Each rotor of a spraying drone stands at the end of a hollow arm. This piece is the arm's span between a folding joint and a motor bracket.

- The end fittings' shoulders are 316 mm apart.
- Their plugs, 18 mm long at the joint and 29 mm at the motor, will be cut to the inside of this part, with a 0.2 mm glue gap.
- M3 screws enter the plugs from both sides at mid-height, 10 mm from the joint's shoulder and 21 mm from the motor's.
- Thrust: 150 N upward, 30 mm beyond the outer end. Motor torque: 5 N m about the upright axis.
- The rotor may rise by no more than 1 mm from bending in this part.
- Two 5.5 mm leads and one of 2 mm run inside, in waves 32 mm high.
- Section no larger than 46 mm wide and 72 mm high.
- The rotor blows down on it; 600 a year.

Thrust bends the arm upward, with 150 N x 346 mm = 52 N m at the joint, while motor torque adds only 5 N m sideways. A tall section fits that. I use oval tube 66 mm high and 40 mm wide with 18 mm corners, which also presents a narrow back to the downwash.

With a 1 mm wall the section modulus is about 2,770 mm³, so the stress is 19 MPa. The rotor rises 150 x 346³ / (3 x 69,000 x 91,000) = 0.33 mm. 6063-T6 is ample for this, and extrudes well in such thin hollow shapes. The inside is 64 mm high, which leaves room for the waves in the leads.

The tube is sawn to 316 mm, drilled and painted. The 3.4 mm holes go through both sides at mid-height. Thrust causes almost no bending stress there, so they don't weaken the arm where it works hardest.

The model, in CadQuery:

```python
"""Arm tube."""

import cadquery as cq

MOTOR_R, HINGE_R = 650, 294
M3_CLEAR = 3.4
TUBE_W, TUBE_H, TUBE_R, TUBE_WALL = 40, 66, 18, 1
SPIGOT_L = 18
END_SPIGOT_L = 29
SPIGOT_SCREW = 8
COLLAR_T = 10
TUBE_END = -30
ARM_L = MOTOR_R + TUBE_END - HINGE_R - COLLAR_T
ARM_HOLES = [SPIGOT_L - SPIGOT_SCREW, ARM_L - END_SPIGOT_L + SPIGOT_SCREW]


def oval(grow):
    """The arm tube's section, moved outward."""
    return (
        cq.Sketch()
        .rect(TUBE_W + 2 * grow, TUBE_H + 2 * grow)
        .vertices()
        .fillet(TUBE_R + grow)
        .reset()
    )


length = ARM_L
screws = ARM_HOLES

bore = cq.Workplane("YZ").placeSketch(oval(-TUBE_WALL)).extrude(length)
screw_holes = (
    cq.Workplane("XZ")
    .pushPoints([(x, 0) for x in screws])
    .circle(M3_CLEAR / 2)
    .extrude(TUBE_W, both=True)
)

result = (
    cq.Workplane("YZ")
    .placeSketch(oval(0))
    .extrude(length)
    .cut(bore)
    .cut(screw_holes)
)
```
